A ledge across the inside of an oven door carries part of the window glass. This part ties the ledge's front to the door's skin by giving its screws something to bite. One sits above the window and one, turned over, below. For the upper one, with heights and widths from the window's centre and depths from the door's face:

- The skin's rear face is 1.5 mm deep.
- The ledge's top face is 252 mm up.
- Four 4.2 mm tapping screws come up through the ledge, 50 and 150 mm either side of centre and 14 mm deep.
- The ledge bears about 80 N. Assume that the screws take all of it.
- Cooling air rises through 40 slots in the ledge, each 5 mm wide and 19 to 35 mm deep, in five groups of eight at 100 mm pitch. At least 80% of their area must stay open.
- Room air, warmed by the glass.
- Yearly need: 600.

Screws that point upward need a horizontal leg, and the skin offers a vertical face to weld to, so the part is a plain angle. It is 1.5 mm DC01, laser cut and folded once, 20 mm high and 330 mm long, which leaves 15 mm beyond the outer screws.

The holes are 3.3 mm, the pilot size for 4.2 mm tapping screws in this sheet, so no nuts are needed in a space that is closed later.

Each screw takes 80 / 4 = 20 N, 9.5 mm from the start of the bend. If 20 mm of leg resists it, the stress is 6 x 20 x 9.5 / (20 x 1.5²) = 25 MPa, which is low for this steel.

The horizontal leg ends 22 mm deep, leaving 6 mm of metal beyond the holes. That has a price: it covers the first 3 mm of the slots above which it lies, 24 of them fully across. The loss is about 12% of the 3,200 mm² of air passage, within the limit. It is powder coated after welding to the skin.

The part in FreeCAD (millimetres):

```python
"""Door rail."""

import math
import FreeCAD as App
import Part
from FreeCAD import Vector

T = 1.5
PILOT = 3.3
LEDGE_Z = 250
LEDGE_T = 2
HALF_LENGTH = 165
DEPTH = 22
HEIGHT = 20
SCREWS = [Vector(x, 14, LEDGE_Z) for x in (-150, -50, 50, 150)]  # tapping screws

bottom = LEDGE_Z + LEDGE_T
top = bottom + HEIGHT
bend_y, bend_z = 3 * T, bottom + 2 * T  # centre of the bend; the inside radius is T


def point(y, z):
    return Vector(-HALF_LENGTH, y, z)


def bend(r):
    """Quarter circle from the web to the flange."""
    d = r * math.sqrt(0.5)
    return Part.Arc(point(bend_y - r, bend_z), point(bend_y - d, bend_z - d), point(bend_y, bend_z - r)).toShape()


outline = Part.Wire([
    Part.makeLine(point(T, top), point(T, bend_z)),
    bend(2 * T),
    Part.makeLine(point(bend_y, bottom), point(DEPTH, bottom)),
    Part.makeLine(point(DEPTH, bottom), point(DEPTH, bottom + T)),
    Part.makeLine(point(DEPTH, bottom + T), point(bend_y, bottom + T)),
    bend(T),
    Part.makeLine(point(2 * T, bend_z), point(2 * T, top)),
    Part.makeLine(point(2 * T, top), point(T, top)),
])
rail = Part.Face(outline).extrude(Vector(2 * HALF_LENGTH, 0, 0))
rail = rail.cut([Part.makeCylinder(PILOT / 2, 30, p - Vector(0, 0, 15)) for p in SCREWS])

result = rail
Part.show(result)
```
